- Upper half of a clear wafer case: keeps dust off, presses the wafer down (2 N) through four pads, and opens flat.
- Datum: middle of the seam, z up, hinge toward +y.
- Base rim: octagon, 213 mm across flats, 31.5 mm corner radius, 2 mm wall.
- Wafer guides inside the base: 25 mm wide, one at the middle of each of the eight sides, reaching out to 102.75 mm from the centre and up to z = 1. They stand on ledges at z = −2 that run out to the wall.
- Hinge pins: 3 mm, on y = 111.5, z = 0, between 3 mm lugs at x = ±16.5, ±26 and ±35.5.
- Catch arm: 8 mm wide, y = −110 to −108.7. Its barb reaches y = −111.1, with the underside at z = 2.24 there, rising inward at 20°.
- Pads: barbed stems 3.1 (radial) × 2.1 mm, 2.7 mm long, at radius 97 mm on the diagonals, seated at z = 1.2.
- Sensor on the wafer: up to z = 0.93.
- A 1.3 mm lead leaves at 235° from +x.
- A 76 × 51 mm label goes on top.
- The rest of the lead, a tied coil about 110 mm across and 8.6 mm high at its tie, lies loose on the roof.
- The next case stands on a ring of 63.8 mm radius.
- 1,000 a year, up to 100 °C.

Polycarbonate gives a clear lid that stands 100 °C. It is injection moulded with a 2 mm roof and parted at the seam; two side cores along the hinge axis form the fork bores.

The forks have a 3.2 mm bore and a 2.7 mm throat that snaps over the pin. They open to the rear, so the upward push of the pads lands on solid material. A lip 1.7 mm deep, with 0.3 mm of play inside the base's wall, covers the seam and keeps the forks from sliding off.

The roof rises 5.5 mm to a flat of 48 mm radius, which holds the whole label. A ring of 64.3 mm inside radius locates the next case, but not while the coil lies on the lid: the next floor comes to about 0.7 mm above the flat, and the coil is 8.6 mm high. The coil must be laid beside the case before another is stacked on it.

Pad sockets are 2.8 × 1.8 mm, so the stems grip, and oblong, so they can't turn. The keeper's sill slopes 20° to match the barb, with 0.35 mm of play. An 8 mm notch lets the lead out. It is open upward, so some dust can enter there.

CAD program (build123d, mm):

```python
"""Lid."""

from math import cos, radians, tan
from build123d import *

LEAD_ANGLE = 10
CASE_ANGLE, SEAM_Z = -45, 10.5
HALF, CORNER_R, EDGE_R = 106.5, 31.5, 3
WALL = 2
ROOT_R = 0.5
DRAFT = 2
SHUT_OFF = 3
PLAY = 0.25
LID_DEPTH = 4
CROWN_FOOT_R, CROWN_R, CROWN_H, CROWN_BULGE = 91, 48, 5.5, 0.8
RING_R, RING_W, RING_H, RING_TOP = 65.5, 2.4, 2.5, 10
RING_ARCS, RING_GAP = ((45, 90), (135, 135), (270, 135)), 5  # degrees
RIB_INSET, RIB_W, RIB_H = 5.5, 2.2, 1.5
LIP_W, LIP_H, LIP_PLAY = 1.1, 1.7, 0.3  # the dust lip stays inside the base's rim where the cushions bow the lid
LEDGE_R = 97
BOSS_AT, BOSS_D, BOSS_FOOT, BOSS_TOP = 97, 5, 1.2, 5.4
SOCKET_L, SOCKET_W, SOCKET_DEPTH = 2.8, 1.8, 3  # oblong, so that a cushion can't turn
EXIT_X, EXIT_W = -99, 8
TAB_Y = 112.5
TAB_T = 1.6
KEEPER_W, KEEPER_R, WINDOW_W = 22, 2.5, 9
HOOK_Y = 110
HOOK_T = 1.3
HOOK_TRAVEL = 1.6
SILL_Z, RAKE = 2.2, 20  # barb and sill slope outward, so that a pull on the lid can't cam the barb off
HINGE_Y, KNUCKLE_R = 111.5, 3
LUG_XS, LUG_W = (16.5, 26, 35.5), 3
FORK_BORE = 3.2
FORK_THROAT = 2.7
FORK_MOUTH = 3.7
CORNER_AT = (HALF - CORNER_R) / cos(radians(22.5))
EXIT_Y = (WALL / 2 - HALF) * tan(radians(LEAD_ANGLE))
FORK_XS = [side * (a + b) / 2 for side in (-1, 1) for a, b in zip(LUG_XS, LUG_XS[1:])]
FORK_W = LUG_XS[1] - LUG_XS[0] - LUG_W - 2 * PLAY
BOSSES = PolarLocations(BOSS_AT, 4, 45).locations


def octagon(inset=0):
    """Outline of the case."""
    with BuildSketch(mode=Mode.PRIVATE) as outline:
        RegularPolygon(HALF - inset, 8, major_radius=False, rotation=22.5)
        fillet(outline.vertices(), CORNER_R - inset)
    return outline.sketch


def pan(depth, inset):
    """Solid form of a case half, rising from the seam."""
    with BuildPart(mode=Mode.PRIVATE) as form:
        extrude(octagon(inset), depth - inset, taper=DRAFT)
        fillet(form.edges().group_by(Axis.Z)[-1], EDGE_R - inset)
    return form.part


def crown(z, height):
    """A case half's shallow dome with its flat middle, standing on z."""
    with BuildPart(mode=Mode.PRIVATE) as dome:
        with BuildSketch(Plane.XZ):
            with BuildLine():
                flat = Polyline((CROWN_FOOT_R, z), (0, z), (0, z + height), (CROWN_R, z + height))
                SagittaArc(flat @ 1, flat @ 0, CROWN_BULGE * height / CROWN_H)
            make_face()
        revolve(axis=Axis.Z)
    return dome.part


def curved_rib(radius, start, arc, width, height):
    with BuildPart(mode=Mode.PRIVATE) as rib:
        with BuildSketch():
            with BuildLine(mode=Mode.PRIVATE):
                middle = CenterArc((0, 0), radius, start, arc)
            SlotArc(middle, width)
        extrude(amount=height, taper=DRAFT)
        fillet(rib.edges().group_by(Axis.Z)[-1], width / 3)
    return rib.part


def blade(section, width):
    """A y-z section, width wide at the seam, with draft on both sides."""
    with BuildPart(mode=Mode.PRIVATE) as body:
        extrude(Plane.YZ * section, width, both=True)
        with BuildSketch():
            Rectangle(width, 3 * HALF)
        extrude(amount=SEAM_Z, both=True, taper=SHUT_OFF, mode=Mode.INTERSECT)
    return body.part


def fork_slot():
    """Bore of a hinge fork, its throat and lead-in. It opens to the rear: the shut lid pulls on a solid jaw."""
    neck, mouth = FORK_THROAT / 2, FORK_MOUTH / 2
    waist = ((FORK_BORE / 2) ** 2 - neck ** 2) ** 0.5
    with BuildSketch(mode=Mode.PRIVATE) as slot:
        with Locations((HINGE_Y, 0)):
            Circle(FORK_BORE / 2)
            Polygon((waist, neck), (waist, -neck), (KNUCKLE_R, -mouth), (KNUCKLE_R, mouth), align=None)
    return slot.sketch


def lead_exit():
    """Notch for the lead in the lid's rim."""
    with BuildPart(mode=Mode.PRIVATE) as notch:
        with BuildSketch(Plane.XY.offset(-LIP_H).rotated((0, 0, -CASE_ANGLE))):
            with Locations((EXIT_X, EXIT_Y)):
                RectangleRounded(2 * EXIT_W, EXIT_W, 2 * ROOT_R, align=(Align.MAX, Align.CENTER))
        extrude(amount=LID_DEPTH + 2 * LIP_H, taper=-SHUT_OFF)
    return notch.part


ceiling, mid_wall, sill = LID_DEPTH - WALL, LID_DEPTH - WALL / 2, -HOOK_Y - PLAY
with BuildSketch() as fork:
    with Locations((HINGE_Y, 0)):
        Circle(KNUCKLE_R)
        Rectangle(HINGE_Y - HALF + WALL, WALL, align=(Align.MAX, Align.MIN))
    add(fork_slot(), mode=Mode.SUBTRACT)
    fillet(fork.vertices().group_by(Axis.X)[-1], ROOT_R / 2)
with BuildPart() as stiffener:
    with BuildSketch(Plane.YZ):
        Polygon((HALF - WALL, 0), (HALF - WALL, ceiling), (LEDGE_R, ceiling), align=None)
    extrude(amount=LIP_W / 2, both=True)
with BuildPart() as room:
    extrude(Pos(0, 0, -LIP_H) * octagon(WALL + LIP_PLAY + LIP_W), LIP_H + ceiling, taper=DRAFT)
    fillet(room.edges().group_by(Axis.Z)[-1], ROOT_R)
    add(crown(ceiling, CROWN_H))

with BuildPart() as lid:
    add([pan(LID_DEPTH, 0), crown(LID_DEPTH, CROWN_H)])
    extrude(octagon(WALL + LIP_PLAY), -LIP_H, taper=DRAFT)
    add(room.part, mode=Mode.SUBTRACT)
    # stacking ring in three arcs, and ribs in the six corners away from the hinges
    with Locations((0, 0, RING_TOP - RING_H)):
        for start, arc in RING_ARCS:
            add(curved_rib(RING_R, start + RING_GAP / 2, arc - RING_GAP, RING_W, RING_H))
    with Locations((0, 0, LID_DEPTH)), PolarLocations(CORNER_AT, 6, 157.5, 270):
        add(curved_rib(CORNER_R - RIB_INSET, -22.5, 45, RIB_W, RIB_H))
    # cushion bosses
    with BuildSketch(Plane.XY.offset(mid_wall)) as bosses:
        with Locations(*BOSSES):
            Circle(BOSS_D / 2)
    extrude(amount=BOSS_TOP - mid_wall, taper=DRAFT)
    fillet(lid.edges(Select.LAST).group_by(Axis.Z)[-1], 2 * ROOT_R)
    extrude(bosses.sketch, BOSS_FOOT - mid_wall, taper=DRAFT)
    with BuildSketch(Plane.XY.offset(BOSS_FOOT)):
        with Locations(*BOSSES):
            SlotOverall(SOCKET_L, SOCKET_W)
    extrude(amount=SOCKET_DEPTH, mode=Mode.SUBTRACT)
    # keeper tab with the window for the hook, and the sill that the barb catches on
    with BuildSketch() as keeper:
        with Locations((0, -TAB_Y)):
            Rectangle(KEEPER_W, TAB_Y - HALF + WALL / 2, align=(Align.CENTER, Align.MIN))
        fillet(keeper.vertices().group_by(Axis.Y)[0], KEEPER_R)
        with Locations((0, sill)):
            Rectangle(WINDOW_W, PLAY + HOOK_T + HOOK_TRAVEL, align=(Align.CENTER, Align.MIN), mode=Mode.SUBTRACT)
    extrude(amount=TAB_T)
    with BuildSketch(Plane.YZ):
        Polygon((sill, TAB_T), (sill, SILL_Z), (sill - (SILL_Z - TAB_T) / tan(radians(RAKE)), TAB_T), align=None)
    extrude(amount=WINDOW_W / 2, both=True)
    # hinge forks, each with a stiffener behind it
    with Locations(*[(x, 0) for x in FORK_XS]):
        add(blade(fork.sketch, FORK_W))
        add(stiffener.part)
    add(lead_exit(), mode=Mode.SUBTRACT)

result = lid.part
```
